A robot's elbow turns in a fork. A gear locates it on one side; on the other it runs on a ball bearing, 50 mm bore and 7 mm wide, which is pressed into the elbow. We need the fixed piece that carries this bearing from the fork's cheek. Measured inward from the cheek's outer seat, the cheek is 6 mm thick and the bearing begins at 8 mm. The cheek has a 54 mm bore and four M3 threads on a 62 mm circle. A cable harness passes through the middle and needs at least 38 mm. The seat is a recess 70 mm across, and outside it 5 mm is free. When the joint hits its stop, the bearing can see 3.4 kN. Gear and bearing must not fight each other lengthwise. Indoors, 200 a year.

The bearing's 50 mm bore and the harness leave room only for a thin ring, so I turn it in steel C45 and blacken it. A 43 mm bore leaves a 3.5 mm wall under the bearing. Its section is 510 mm², so 3.4 kN shears it with under 7 MPa on average, and the harness gets 5 mm more than it asks.

A flange 69 mm across and 3 mm thick takes the four screws. Next comes the 54 mm pilot, then a step down to the bearing seat. Pilot and seat are turned in one chucking, so the bearing runs true to the cheek.

The gear already fixes the elbow's position, so the bearing has to be free to slide. The seat is 0.02 mm under 50 mm, and the step stops 0.5 mm short of the bearing. Both ends of the bore have 1.5 mm chamfers, so no sharp edge rubs the harness.

The model, in OpenSCAD:

```openscad
/*
Journal for the bearing of the elbow's joint, J3.

z = 0 is the flange's outer face and z runs inward; the cheek's outer seat lies at z = 3.
*/

$fn = 96;
eps = 0.01;

lead_in = 0.5;
play = 0.04;
clear = 3.4;  // M3

// 6810 bearing
bore = 50;
wide = 7;

pilot_d = 54;
flange = 69;
thick = 3;
way = 43;
bolt_circle_d = 62;
bolt_count = 4;

bearing_float = 0.5;
arm_pocket = 55.5;
elbow_half = 47.5;

journal_reach = arm_pocket - elbow_half;  // from a journal's flange to its bearing
bearing = thick + journal_reach;
pilot = (pilot_d - play) / 2;
seat = (bore - play / 2) / 2;
shoulder = bearing - bearing_float;
end = bearing + wide;

profile = [
    [way / 2, 0, 1.5],
    [flange / 2, 0, 0.3],
    [flange / 2, thick, 0.3],
    [pilot, thick],
    [pilot, shoulder, 0.3],
    [seat, shoulder],
    [seat, end, lead_in],
    [way / 2, end, 1.5]
];

function spot(corner) = [corner[0], corner[1]];
function toward(here, other, distance) = here + (other - here) / norm(other - here) * distance;

// The corners [r, z] of a half section; a third number chamfers that corner.
function chamfered(profile) = let (n = len(profile)) [
    for (i = [0 : n - 1])
        let (corner = profile[i],
             here = spot(corner),
             before = spot(profile[(i + n - 1) % n]),
             after = spot(profile[(i + 1) % n]))
        each len(corner) > 2
            ? [toward(here, before, corner[2]), toward(here, after, corner[2])]
            : [here]
];

// The bolt circle straddles the axes.
module screw_holes() {
    for (k = [0 : bolt_count - 1])
        rotate([0, 0, (180 + 360 * k) / bolt_count])
            translate([bolt_circle_d / 2, 0, -eps])
                cylinder(d = clear, h = thick + 2 * eps);
}

difference() {
    rotate_extrude()
        polygon(chamfered(profile));
    screw_holes();
}
```
